The block joins one finger of a prosthetic hand to the palm frame. Four per hand, 2000 a year.

Datum: knuckle pivot; y to the palm, z to the fingertip.
- Frame: face at z −18, with a socket 8.56 (x) × 7.06 × 8.2 mm deep, its mouth chamfered 1 mm, centred at y 3.8. Countersunk M3 screw from the palm at z −22.5.
- Spindle: fixed, 3 mm, 3.8 mm countersunk head.
- Worm wheel: 6.2 mm wide up to y 2.9 and 4.6 mm beyond, teeth 4.6 mm wide at 7.1 mm radius, keyed by an M2 countersunk screw at y 4.8, z −3.2.
- Finger bracket: 11.2 mm wide, swinging 20° to 110° toward the palm. The block stops it when open, and stops the finger's tube (front 1.3 mm behind the pivot) when shut. Its 9.8 mm worm boss, 9.25 mm from the pivot, reaches 8.3 mm palmward.
- Free width: 15.7 mm.

Worst load: 314 N toward the back, 24 mm up the finger; 7.5 N m at the wheel.

At the frame's face the finger's pull makes about 12.4 N m, and at worst all of it passes through the tongue. An 8.5 × 7 mm tongue with rounded corners has a section modulus of about 63 mm³, so its root sees about 200 MPa. I mill the block from 7075-T6, which yields at 500 MPa, and fillet that root to 1 mm.

The block is 14.5 mm wide with an 11.5 mm pocket, which leaves the bracket 0.15 mm on each side and two 1.5 mm cheeks. The pocket's floor is arched, so that it carries the tongue's load out to the cheeks.

Each cheek carries half a bridge on the palm side, and below z −7.6 the palm wall joins the cheeks. The key screw runs through both halves, one on each side of the wheel, and so works in double shear at 7500 / 5.8 = 1290 N. The 5.2 mm slot between the halves lets the teeth through. The pocket's palm wall stops the open finger, and the bridge's top stops the closed one.

The M3 thread crosses the tongue, where the screw's cone can draw the block home.

CAD program (OpenSCAD, mm):

```openscad
// Knuckle block.

$fn = 96;
EPS = 0.01;
ARC_STEPS = 32;
FILLET_STEPS = 16;

LEAD_IN = 0.3;  // chamfer on the tongue's end
// cross screw that keys the wheel
KEY_R = 5.8;
KEY_ANGLE = -34;
KEY_D = 2;
BOND = 0.02;
SPINDLE_D = 3;
SPINDLE_HEAD_D = 3.8;
BLOCK_W = 14.5;
BLOCK_GAP = 11.5;
BLOCK_SLOT = 5.2;
BLOCK_FOOT = -18;
BLOCK_PALM = 10;
// the block's sloping nose, and the bevel along its sides
NOSE_ROOT = [BLOCK_PALM, -7.5];
NOSE_TIP = [6.5, 1.9];
NOSE_BEVEL = 1;
// the pocket's palm wall (y) and the top of the bridge (z) end the stroke
OPEN_STOP = 6.2;
SHUT_STOP = -1.43;
// the bracket's pocket ends in an arch, which carries the tongue's load out to the cheeks
BLOCK_FLOOR = -16.7;
BLOCK_ARCH = 5.5;
// it reaches under the palm wall
TONGUE = [8.5, 7, 8];
TONGUE_Y = 3.8;
TONGUE_FILLET = 1;
DIGIT_SCREW_Z = -22.5;

KEY_AT = KEY_R * [cos(KEY_ANGLE), sin(KEY_ANGLE)];

function unit(v) = v / norm(v);

// The arc that rounds corner p, where a and b point to its neighbours.
function bend(p, a, b, r) =
    r == 0 ? [p] :
    let (
        half = acos(a * b) / 2,
        centre = p + unit(a + b) * r / sin(half),
        first = p + a * r / tan(half) - centre,
        start = atan2(first.y, first.x),
        turn = (cross(a, b) < 0 ? 1 : -1) * (180 - 2 * half)
    )
    [for (i = [0:ARC_STEPS])
        let (angle = start + turn * i / ARC_STEPS)
        centre + r * [cos(angle), sin(angle)]];

// A convex face through corners [x, y, radius].
module outline(corners) {
    n = len(corners);
    points = [for (c = corners) [c[0], c[1]]];
    polygon([for (k = [0:n - 1])
        let (
            p = points[k],
            a = unit(points[(k + n - 1) % n] - p),
            b = unit(points[(k + 1) % n] - p)
        )
        each bend(p, a, b, corners[k][2])]);
}

// The corners of a shape that is symmetric about x = 0.
function mirrored(half) =
    concat(half, [for (i = [len(half) - 1:-1:0]) [-half[i][0], half[i][1], half[i][2]]]);

function oblong(x0, x1, y0, y1, r = 0) =
    [[x0, y0, r], [x1, y0, r], [x1, y1, r], [x0, y1, r]];

// An outline in x and z, extruded from y = start to y = end.
module prism(corners, start, end) {
    translate([0, end, 0])
        rotate([90, 0, 0])
            linear_extrude(end - start)
                outline(corners);
}

// What a drill leaves along +x: a hole with its point, and a 90 degree countersink of that diameter.
module bored(d, at, depth, sink) {
    translate(at)
        rotate([0, 90, 0])
            rotate_extrude()
                polygon([
                    [0, -1], [sink / 2, -1], [sink / 2, 0], [d / 2, (sink - d) / 2],
                    [d / 2, depth], [0, depth + 0.15 * d]
                ]);
}

module tongue_section(size, y, z, grow) {
    wide = size[0] / 2 + grow;
    thick = size[1] / 2 + grow;
    translate([0, y, z])
        linear_extrude(EPS)
            outline(oblong(-wide, wide, -thick, thick, 1.6 + grow));
}

// A block's tongue with its chamfered end and the fillet at its root.
module tongue_body(size, y, foot) {
    long = size[2];
    hull() {
        tongue_section(size, y, foot, 0);
        tongue_section(size, y, foot + LEAD_IN - long, 0);
        tongue_section(size, y, foot - long, -LEAD_IN);
    }
    for (i = [0:FILLET_STEPS - 1])
        hull()
            for (k = [i, i + 1]) {
                angle = 90 * k / FILLET_STEPS;
                tongue_section(size, y,
                    foot - TONGUE_FILLET * (1 - sin(angle)),
                    TONGUE_FILLET * (1 - cos(angle)));
            }
}

module block_body() {
    side = [
        [-4, BLOCK_FOOT, 0],
        [-4, 5.5, 3.9],
        [NOSE_TIP.x, NOSE_TIP.y, 0.6],
        [NOSE_ROOT.x, NOSE_ROOT.y, 22],
        [BLOCK_PALM, BLOCK_FOOT, 0]
    ];
    bevel = mirrored([
        [BLOCK_W / 2 + 1, -30, 0],
        [BLOCK_W / 2 + 1, -NOSE_BEVEL - 1, 0],
        [BLOCK_W / 2 - NOSE_BEVEL - 1, 1, 0]
    ]);
    slope = atan2(NOSE_ROOT.x - NOSE_TIP.x, NOSE_TIP.y - NOSE_ROOT.y);

    intersection() {
        rotate([90, 0, 90])
            linear_extrude(BLOCK_W + 2, center = true)
                outline(side);
        linear_extrude(40, center = true)
            outline(mirrored([[BLOCK_W / 2, -5, 0], [BLOCK_W / 2, BLOCK_PALM, 2.5]]));
        translate([0, NOSE_ROOT.x, NOSE_ROOT.y])
            rotate([slope, 0, 0])
                linear_extrude(60, center = true)
                    outline(bevel);
    }
}

module knuckle_block(tongue, tongue_y) {
    gap = BLOCK_GAP / 2;
    difference() {
        union() {
            block_body();
            tongue_body(tongue, tongue_y, BLOCK_FOOT);
        }
        // room for the bracket, behind and under the bridge
        for (room = [[9, 3.25], [-4.8, OPEN_STOP]])
            prism(mirrored([[gap, BLOCK_FLOOR, BLOCK_ARCH], [gap, room[0], 1.55]]), -5, room[1]);
        prism(oblong(-gap, gap, SHUT_STOP, 9), -5, 11);
        prism(oblong(-BLOCK_SLOT / 2, BLOCK_SLOT / 2, -7.6, 9, 1.55), -5, 11);

        bored(SPINDLE_D + BOND, [-BLOCK_W / 2, 0, 0], BLOCK_W + EPS, SPINDLE_HEAD_D);
        bored(KEY_D + 0.05, [-BLOCK_W / 2, KEY_AT.x, KEY_AT.y], BLOCK_W / 2, 4.5);
        translate([0, KEY_AT.x, KEY_AT.y])
            rotate([0, 90, 0])
                cylinder(d = KEY_D, h = 8);
    }
}

difference() {
    knuckle_block(TONGUE, TONGUE_Y);
    translate([0, 8, DIGIT_SCREW_Z])
        rotate([90, 0, 0])
            cylinder(d = 3, h = 9);
}
```
